- Sealed housing on a crawler's deck, for the worm drive that raises the camera. 200 a year.
- Datum: the lift shaft's axis, which runs across, and the robot's middle plane. The deck lies 16 mm below the axis.
- Shaft: 15 mm, in bearings 15 × 24 × 5 whose inner faces are 29 mm either side of the middle, with seals 15 × 26 × 7 outside them.
- Worm wheel: 49.5 mm across, from 7 mm on one side to 13.8 mm on the other. A sensor, 30 × 6 mm, sits beside it.
- A cradle with the worm hangs from the underside at deck level, on four M4 screws that reach 8.5 mm in. They sit 17 mm behind and 14 mm ahead of the axis, 19 mm either side of the middle.
- The deck's opening runs from 30 mm behind the axis to 116 mm ahead, at most 48 mm wide. The motor below it rises 0.5 mm above the deck.
- Swinging links pass 33 mm from the middle, but leave 18.5 mm radius free round the shaft. Further links turn from 46 mm out.
- An 8 mm cable leaves through an M16 × 1.5 gland.
- Shaft torque up to 36 N m; 1 bar inside; sewage outside.

The links leave 66 mm between them, so the body is 64 mm wide. Above its flange only the two shaft bosses reach further, to 43 mm from the middle. Their 16 mm radius clears the links' arches by 2.5 mm, and their ends clear the outer links by 3 mm.

Each boss is bored in steps from outside: 26 mm for the seal, then 24 mm for the bearing. The wall round the seal is 3 mm.

At 36 N m the wheel's teeth push with 36 / 0.0225 = 1.6 kN. Shaft bearings and worm cradle therefore hang on the same block, milled from solid 6061-T6, and this force does not pass through the deck.

The wheel's room is 28 mm wide, just enough for wheel, hub and sensor. Roofs are 5 mm thick. Ahead of the wheel the housing drops by 26 mm over the low motor. The 45 degree slope between the two heights takes the gland, which points the cable up and forward.

A 4 mm flange with eight M3 screws holds it on the deck's seal.

CAD program (CadQuery, mm):

```python
"""Lift housing. x runs forward, y left and z up; the lift shaft's axis lies at x = -81, z = 71, the deck at z = 55 and the robot's middle plane at y = 0."""

import cadquery as cq

BOTH = (1, -1)
PITCH = {2: 0.4, 2.5: 0.45, 3: 0.5, 4: 0.7, 5: 0.8, 6: 1, 8: 1.25}  # ISO metric coarse
CLEARANCE = {2: 2.4, 2.5: 2.9, 3: 3.4, 4: 4.5, 5: 5.5, 6: 6.6, 8: 9}  # ISO 273
B6802 = (15, 24, 5)
SEAL_15 = (15, 26, 7)
LEAD = 0.5  # lead-in of bores and shaft ends
TIGHT = 0.01
DECK_Z = 55
LOWER_FOOT = (-81, 71)
HOUSING_TAIL, HOUSING_NOSE, HOUSING_Y, HOUSING_Z, HOUSING_STEP, HOUSING_BROW = -119, 43, 32, 107, 81, -6
HOUSING_FLANGE, HOUSING_EDGE, HOUSING_BOSS_R, HOUSING_BOSS_Y, GLAND_AT = 4, 2.5, 16, 43, (7, 94)
HOUSING_SCREWS = [(x, s * y) for x, y in ((-123.5, 20), (-48, 36.5), (8, 34), (47.5, 12)) for s in BOTH]
WHEEL_ROOM, LIFT_BEARING_Y = 14, 29
CRADLE_NOSE = -52
CRADLE_SCREWS = [(x, s * 19) for x in (-98, -67) for s in BOTH]


def level(z):
    return cq.Workplane("XY", origin=(0, 0, z))


def tap_drill(size, pitch=None):
    return round(size - (pitch or PITCH[size]), 2 if size < 3 else 1)


def thread_depth(size, reach, pitch=None):
    return round(reach + 1.5 * (pitch or PITCH[size]) + 0.1, 1)


def rounded(x0, x1, half, radius, z, height):
    """A block standing on z, its upright edges rounded."""
    return level(z).center((x0 + x1) / 2, 0).rect(x1 - x0, 2 * half).extrude(height).edges("|Z").fillet(radius)


def mirrored(half):
    """A closed outline's points from those on its left side."""
    return half + [(u, -v) for u, v in half[::-1]]


x, z = LOWER_FOOT
foot = HOUSING_BROW + HOUSING_Z - HOUSING_STEP

plan = [
    (HOUSING_TAIL, HOUSING_Y - 4),
    (HOUSING_TAIL + 4, HOUSING_Y),
    (HOUSING_BROW - 8, HOUSING_Y),
    (HOUSING_NOSE - 5, 25),
    (HOUSING_NOSE, 20),
]
housing = level(DECK_Z).polyline(mirrored(plan)).close().extrude(HOUSING_Z - DECK_Z)
step = (
    cq.Workplane("XZ")
    .polyline([(HOUSING_BROW, HOUSING_Z), (foot, HOUSING_STEP), (HOUSING_NOSE, HOUSING_STEP), (HOUSING_NOSE, HOUSING_Z)])
    .close()
    .extrude(HOUSING_Y, both=True)
)
housing = housing.cut(step)

# upper edges of the walls
housing = (
    housing.faces()
    .filter(lambda f: abs(f.normalAt().z) < 0.01)
    .edges()
    .filter(lambda e: e.BoundingBox().zmin > DECK_Z + 1)
    .chamfer(HOUSING_EDGE)
)

# flanges
rim = [(-54, 41), (HOUSING_BROW + 18, 39), (HOUSING_NOSE + 9, 22)]
housing = housing.union(
    rounded(HOUSING_TAIL - 9, HOUSING_TAIL + 5, HOUSING_Y - 6, 4, DECK_Z, HOUSING_FLANGE)
).union(level(DECK_Z).polyline(mirrored(rim)).close().extrude(HOUSING_FLANGE))

# bosses of the cross shaft
bosses = (
    cq.Workplane("XZ")
    .moveTo(x - HOUSING_BOSS_R, DECK_Z)
    .lineTo(x - HOUSING_BOSS_R, z)
    .threePointArc((x, z + HOUSING_BOSS_R), (x + HOUSING_BOSS_R, z))
    .lineTo(x + HOUSING_BOSS_R, DECK_Z)
    .close()
    .extrude(HOUSING_BOSS_Y, both=True)
)
housing = housing.union(bosses)

# rooms for the worm wheel, the cable and the motor
for x0, x1, half, top in (
    (x - 30, x + 45, WHEEL_ROOM, HOUSING_Z - 5),
    (CRADLE_NOSE - 2, HOUSING_BROW - 4, 19, HOUSING_Z - 5),
    (HOUSING_BROW - 20, 35, 17.5, HOUSING_STEP - 5),
):
    housing = housing.cut(rounded(x0, x1, half, 6, DECK_Z, top - DECK_Z))

# seats of the shaft's seals and bearings
seal_r, bearing_r = SEAL_15[1] / 2, (B6802[1] - TIGHT) / 2
seat = (
    cq.Workplane("XY", origin=(x, 0, z))
    .polyline([
        (0, HOUSING_BOSS_Y),
        (seal_r + LEAD, HOUSING_BOSS_Y),
        (seal_r, HOUSING_BOSS_Y - LEAD),
        (seal_r, LIFT_BEARING_Y + B6802[2]),
        (bearing_r, LIFT_BEARING_Y + B6802[2]),
        (bearing_r, LIFT_BEARING_Y),
        (21 / 2, LIFT_BEARING_Y),
        (21 / 2, WHEEL_ROOM),
        (0, WHEEL_ROOM),
    ])
    .close()
    .revolve(360, (0, 0, 0), (0, 1, 0))
)
housing = housing.cut(seat).cut(seat.mirror("XZ"))

# cable gland
gland = cq.Workplane(cq.Plane(origin=(GLAND_AT[0], 0, GLAND_AT[1]), xDir=(0, 1, 0), normal=(1, 0, 1)))
housing = housing.copyWorkplane(gland).cboreHole(14.5, 16, 9, depth=34)

# screws into the deck
housing = (
    housing.copyWorkplane(level(DECK_Z + HOUSING_FLANGE))
    .pushPoints(HOUSING_SCREWS)
    .hole(CLEARANCE[3], HOUSING_FLANGE)
)

# threads for the cradle's screws, from below
deep = thread_depth(4, 8.5)
below = cq.Workplane(cq.Plane(origin=(0, 0, DECK_Z), xDir=(1, 0, 0), normal=(0, 0, -1)))
housing = (
    housing.copyWorkplane(below)
    .pushPoints(CRADLE_SCREWS)
    .cboreHole(tap_drill(4), 4, deep, depth=thread_depth(4, deep))
)

result = housing
```
